A position sensor in a miniature push rod needs a moving contact that joins a resistive track to its collector, electrically quiet over a 16 mm stroke at up to 37 mm/s, greased and indoors; 3,000 are needed a year. It is held by one 1.2 mm screw on the upright front face of a plastic slider, in a seat 2.8 mm wide that reaches 1.15 mm above the screw and down to the slider's sole, 1.2 mm below it. The two tracks lie flat, 1.97 mm below the screw's centre, each 1.1 mm wide and 0.9 mm either side of the centreline, and to stay on them at both ends of travel the contact must touch between 4.8 and 6.2 mm behind the seat.

The contact must be its own spring, so it is blanked from 0.1 mm phosphor bronze strip, bent and gilded for a quiet contact.

The tab is 2.6 mm wide, so the seat's sides keep it square with a single screw. Below the sole it bends 86° and runs back as a 5.2 mm arm. A second bend of 45° makes a round knuckle, which touches 5.5 mm behind the seat, near the middle of the allowed band. The tip turns up, so it slides either way without digging in.

A 1 mm slit splits the arm into two fingers, each 0.8 mm wide and 1.8 mm apart at their centres, one for each track. They flex separately, so both stay down if the slider tilts.

The shape is drawn as it sits. Free, the arm is set 4.5° lower, about 0.4 mm at the knuckle. A finger's stiffness is about 0.16 N/mm, so each presses with roughly 0.06 N.

The part in CadQuery (millimetres):

```python
"""Wiper. The tab lies in XY round its screw hole; two fingers bridge the track and the collector.

+X points down and +Z to the rear; z = 0 is the tab's front face, and the seat lies at z = 0.1.
"""

from math import cos, radians, sin
import cadquery as cq

AXIS = 9.2
FLOOR_T = 1.2
BOARD_T = 0.8
FILM_T = 0.1
BOARD_TOP = FLOOR_T + FILM_T + BOARD_T
WIPER_SCREW_Y = -4.9
WIPER_W, WIPER_T, WIPER_R, WIPER_HOLE, WIPER_TAB = 2.6, 0.1, 0.3, 1.3, 1
WIPER_BEND, WIPER_ARM, WIPER_TIP_BEND, WIPER_TIP = 86, 5.2, 45, 1.5
FINGER_W, FINGER_ROOT = 0.8, 1
STRIP_T = 0.2
FILM_TRACK_T = 0.03
WIPER_DROP = AXIS + WIPER_SCREW_Y - (BOARD_TOP + STRIP_T + FILM_TRACK_T)
WIPER_ROOT = WIPER_DROP - WIPER_ARM * cos(radians(WIPER_BEND)) - WIPER_R - WIPER_T


def bend(radius, start, end):
    """Chord of an arc whose heading turns from start to end, in degrees."""
    a, b = radians(start), radians(end)
    return (radius * (sin(b) - sin(a)), radius * (cos(a) - cos(b)))


tip_angle = WIPER_BEND + WIPER_TIP_BEND
strip = (
    cq.Workplane("XZ")
    .moveTo(-WIPER_TAB, 0)
    .lineTo(WIPER_ROOT, 0)
    .tangentArcPoint(bend(WIPER_R + WIPER_T, 0, WIPER_BEND))
    .polarLine(WIPER_ARM, WIPER_BEND)
    .tangentArcPoint(bend(WIPER_R + WIPER_T, WIPER_BEND, tip_angle))
    .polarLine(WIPER_TIP, tip_angle)
    .polarLine(WIPER_T, tip_angle + 90)
    .polarLine(WIPER_TIP, tip_angle + 180)
    .tangentArcPoint(bend(-WIPER_R, tip_angle, WIPER_BEND + 0) if False else bend(WIPER_R, tip_angle, WIPER_BEND))
    .polarLine(WIPER_ARM, WIPER_BEND + 180)
    .tangentArcPoint(bend(WIPER_R, WIPER_BEND, 0))
    .lineTo(-WIPER_TAB, WIPER_T)
    .close()
    .extrude(WIPER_W / 2, both=True)
)
screw_hole = cq.Workplane("XY").circle(WIPER_HOLE / 2).extrude(2 * WIPER_T, both=True)

slit = WIPER_W - 2 * FINGER_W
along_arm = cq.Plane(
    origin=(WIPER_ROOT, 0, WIPER_R + WIPER_T),
    xDir=(cos(radians(WIPER_BEND)), 0, sin(radians(WIPER_BEND))),
    normal=(sin(radians(WIPER_BEND)), 0, -cos(radians(WIPER_BEND))),
)
slot = (
    cq.Workplane(along_arm)
    .center(FINGER_ROOT + WIPER_ARM, 0)
    .slot2D(2 * WIPER_ARM, slit)
    .extrude(WIPER_TAB, both=True)
)

result = strip.cut(screw_hole).cut(slot)
```
